- Carriage of a belt axis. Heights are from the tops of its ball blocks, positions from its middle.
- Four blocks at ±108 along, ±72.5 across: bodies 59 × 48, four M6 on 35 × 35, grease ports at ±143, ±55.
- Load plate on top, at most 26 up: twelve M8, rows 140 apart, 56 pitch, 12 H7 sleeves 2.6 deep. 13,000 N sideways or vertical.
- A belt clamp enters each end: body 47.2 wide, 93.5 long, top at +1.6; ears 62.8 wide from −9.4 to −2.6. An M10 screw at −9 draws it inward with up to 3.8 kN; 7 mm of take-up.
- Fixed ridges below reach −19, out to ±39.5.
- End buffers, 9 mm, at −16, ±100.5.
- Flag on either side: two M5, 105 apart.
- Greased with the plate on. 800 a year.

The plate's screws span 280 mm, so I saw 304 mm from a shaped 6063-T6 extrusion. Ribs and skirts come from the die. Block seats and load face are milled.

The deck is 14 mm thick over the blocks, where two pads stand 1 mm above the rest, so only they need to be flat. The blocks of one rail lie without play against a rib. The others have 0.5 mm a side, since two fixed rows would fight each other. The skirts, 6.5 mm thick where they meet the buffers, also carry the flag.

Each end has a pocket 48 mm wide and 115 mm deep, with grooves 63 mm across and 7 mm high that guide the clamp's ears with 0.1 mm a side. The ears can travel 10 mm before the grooves' round ends stop them. A keel between the pockets holds an M14 insert for each M10 screw.

Grease enters at the end faces and reaches the ports through drilled passages.

The model, in CadQuery:

```python
"""Slide. Z counts up from the underside of the axis: the tops of the ball blocks, the brief's zero, lie at Z = 94."""

import math
import cadquery as cq

SEAT_Z = 61
RAIL_Y = 72.5
BLOCK_X = 108
BLOCK_L = 59
BLOCK_W = 48
BLOCK_H = 33
BLOCK_HOLES = 35
GREASE_PORT_X, GREASE_PORT_Y, GREASE_PORT_D = 5.5, 17.5, 2.5  # in the end cap's top
LEAD_IN = 0.3
SLIDE_L, SLIDE_W, SLIDE_TOP = 304, 208, 108
PAD_IN, PAD_OUT, PAD_H = 38, 101, 1
SKIRT_Z, SKIRT_T = 68, SLIDE_W / 2 - RAIL_Y - BLOCK_W / 2  # thickness at the shoulder
BLOCK_TOP = SEAT_Z + BLOCK_H
SHOULDER_Z, SHOULDER_RAMP = 83, 2  # a ramp leads each block in between two shoulders
SHOULDER_PLAY = {-1: (0, 0.2), 1: (0.5, 0.5)}  # at rib and skirt: the front blocks' ground flanks lie on the rib, the rear blocks follow their rail
RELIEF_W, RELIEF_H = 21, 1  # over the middle of each block
RIB_IN, RIB_OUT, RIB_ROOT_Z, VAULT_Y, VAULT_Z = 41.5, 47.5, 75.5, 28.5, 81.5
KEEL_W, KEEL_Z = 26, 74.5  # carries the thread inserts
BLOCK_SINK_D, BLOCK_SINK = 11, 6.3
LOAD_PITCH, LOAD_COUNT, LOAD_ROWS, SLEEVE_D, SLEEVE_DEPTH = 56, 6, 140, 12, 2.6  # M8 under seats of 12 H7
FLAG_HOLES, FLAG_Z = 105, 85  # M5
NIPPLE_Y, NIPPLE_Z, NIPPLE_D, NIPPLE_L = 39, 92, 6, 6
GREASE_X, GREASE_Y = BLOCK_X + BLOCK_L / 2 + GREASE_PORT_X, RAIL_Y - GREASE_PORT_Y
GREASE_D, GREASE_DEPTH = 3.5, 13
RISER_D, RISER_L, RISER_PLUG_D, RISER_PLUG_L = 3, 26, 4, 4  # drilled from the vault through the nipple's hole, and plugged
POCKET_W, POCKET_TOP = 48, 96
POCKET_L, POCKET_R = 115, 6.5
EAR_SLOT_W, EAR_SLOT_Z, EAR_SLOT_H = 63, 84.5, 7
EAR_SLOT_L, EAR_SLOT_R = 114.5, 12.5
TENSION_Z = 85
INSERT_D = 14
INSERT_TAP = 25
THREADS = {3: (0.5, 2.5, 3.4), 5: (0.8, 4.2, 5.5), 6: (1, 5, 6.6), 8: (1.25, 6.8, 9), 10: (1.5, 8.5, 11), INSERT_D: (1.5, 12.5, 15.5)}
SIDES = (-1, 1)
BLOCK_SPOTS = [(i * BLOCK_X, j * RAIL_Y) for i in SIDES for j in SIDES]
BLOCK_PATTERN = [(i * BLOCK_HOLES / 2, j * BLOCK_HOLES / 2) for i in SIDES for j in SIDES]
BLOCK_SCREW_SPOTS = [(x + dx, y + dy) for x, y in BLOCK_SPOTS for dx, dy in BLOCK_PATTERN]
LOAD_SPOTS = [((k - (LOAD_COUNT - 1) / 2) * LOAD_PITCH, j * LOAD_ROWS / 2) for j in SIDES for k in range(LOAD_COUNT)]


def drilled(at, along, d, depth, sink=0, point=True):
    """The room of a hole: depth counts from the mouth, sink is the countersink's diameter."""
    corners = [(0, 0), (sink / 2, 0), (d / 2, (sink - d) / 2)] if sink else [(0, 0), (d / 2, 0)]
    tip = d / 2 / math.tan(math.radians(59)) if point else 0
    corners += [(d / 2, depth), (0, depth + tip)]
    room = cq.Workplane("XZ").polyline(corners).close().revolve(360, (0, 0, 0), (0, 1, 0))
    return room.val().moved(cq.Location(cq.Plane(at, normal=along)))


def slide_half(plays):
    """(y, z) corners of one half of the section; plays lie between the block and its shoulders on rib and skirt."""
    side, deck = SLIDE_W / 2, SLIDE_TOP - PAD_H
    free, flanks, ramp = RAIL_Y - RIB_OUT, [BLOCK_W / 2 + play for play in plays], SHOULDER_Z - SHOULDER_RAMP
    rib, skirt = ([(free, SKIRT_Z), (free, ramp), (flank, ramp + SHOULDER_RAMP * (free - flank) / (free - BLOCK_W / 2)), (flank, BLOCK_TOP),
                   (RELIEF_W / 2, BLOCK_TOP), (RELIEF_W / 2, BLOCK_TOP + RELIEF_H)] for flank in flanks)
    return [
        (KEEL_W / 2, KEEL_Z), (KEEL_W / 2 + 2, VAULT_Z), (VAULT_Y, VAULT_Z), (RIB_IN, RIB_ROOT_Z), (RIB_IN, SKIRT_Z),
        *[(RAIL_Y - a, z) for a, z in rib], *[(RAIL_Y + a, z) for a, z in reversed(skirt)],
        (side, SKIRT_Z), (side, deck), (PAD_OUT, deck), (PAD_OUT, SLIDE_TOP), (PAD_IN, SLIDE_TOP), (PAD_IN, deck),
    ]


def slide_section():
    """The section's corners in (y, z)."""
    front, rear = (slide_half(SHOULDER_PLAY[j]) for j in SIDES)
    return [*rear, *[(-y, z) for y, z in reversed(front)]]


def grease_riser(i, j):
    """Mouth and direction of the hole that rises square to the vault, through a nipple's hole."""
    way = cq.Vector(0, j * (VAULT_Z - RIB_ROOT_Z), RIB_IN - VAULT_Y).normalized()
    crossing = cq.Vector(i * GREASE_X, j * NIPPLE_Y, NIPPLE_Z)
    return crossing - way * (crossing - cq.Vector(0, j * VAULT_Y, VAULT_Z)).dot(way), way


def grease_feed(i, j):
    """Mouth, direction and length of the slanted hole from over a block's port to the top of its riser."""
    mouth, way = grease_riser(i, j)
    port = cq.Vector(i * GREASE_X, j * GREASE_Y, BLOCK_TOP)
    run = mouth + way * (RISER_L - 1) - port
    return port - run.normalized() * 2, run.normalized(), run.Length + 3


slide = (
    cq.Workplane("YZ", origin=(-SLIDE_L / 2, 0, 0))
    .polyline(slide_section()).close()
    .extrude(SLIDE_L)
    .faces("<Y or >Y").edges(">Z").fillet(2.5)
    .edges("|X and <Z").fillet(1)
)

# A pocket with two grooves in each end guides the belt clamp
for z, height, length, width, radius in ((KEEL_Z, POCKET_TOP - KEEL_Z, POCKET_L, POCKET_W, POCKET_R),
                                         (EAR_SLOT_Z, EAR_SLOT_H, EAR_SLOT_L, EAR_SLOT_W, EAR_SLOT_R)):
    slide = slide.cut(
        cq.Workplane("XY", origin=(0, 0, z))
        .rarray(SLIDE_L, 1, 2, 1)
        .rect(2 * length, width)
        .extrude(height)
        .edges("|Z").fillet(radius)
    )

slide = (
    slide.copyWorkplane(cq.Workplane("XY", origin=(0, 0, SLIDE_TOP)))
    .pushPoints(BLOCK_SCREW_SPOTS).cboreHole(THREADS[6][2], BLOCK_SINK_D, BLOCK_SINK)
    .pushPoints(LOAD_SPOTS).cskHole(SLEEVE_D, SLEEVE_D + 2 * LEAD_IN, 90, SLEEVE_DEPTH)
    .pushPoints(LOAD_SPOTS).hole(8)
)

keel = SLIDE_L / 2 - POCKET_L
slide = slide.cut(drilled((keel, 0, TENSION_Z), (-1, 0, 0), THREADS[INSERT_D][1], 2 * keel))
for i in SIDES:
    slide = slide.cut(drilled((i * keel, 0, TENSION_Z), (-i, 0, 0), INSERT_D, INSERT_TAP, sink=INSERT_D + 1, point=False))
    for j in SIDES:
        slide = slide.cut(drilled((i * FLAG_HOLES / 2, j * SLIDE_W / 2, FLAG_Z), (0, -j, 0), 5, SKIRT_T, sink=5 + 2 * LEAD_IN, point=False))
        for d, depth, sink in ((NIPPLE_D, NIPPLE_L, NIPPLE_D + 1), (GREASE_D, GREASE_DEPTH, 0)):
            slide = slide.cut(drilled((i * SLIDE_L / 2, j * NIPPLE_Y, NIPPLE_Z), (-i, 0, 0), d, depth, sink=sink))
        for d, depth, sink in ((RISER_PLUG_D, RISER_PLUG_L + 1, RISER_PLUG_D + 2 * LEAD_IN), (RISER_D, RISER_L, 0)):
            slide = slide.cut(drilled(*grease_riser(i, j), d, depth, sink=sink))
        mouth, way, length = grease_feed(i, j)
        slide = slide.cut(drilled(mouth, way, GREASE_PORT_D, length))

result = slide
```
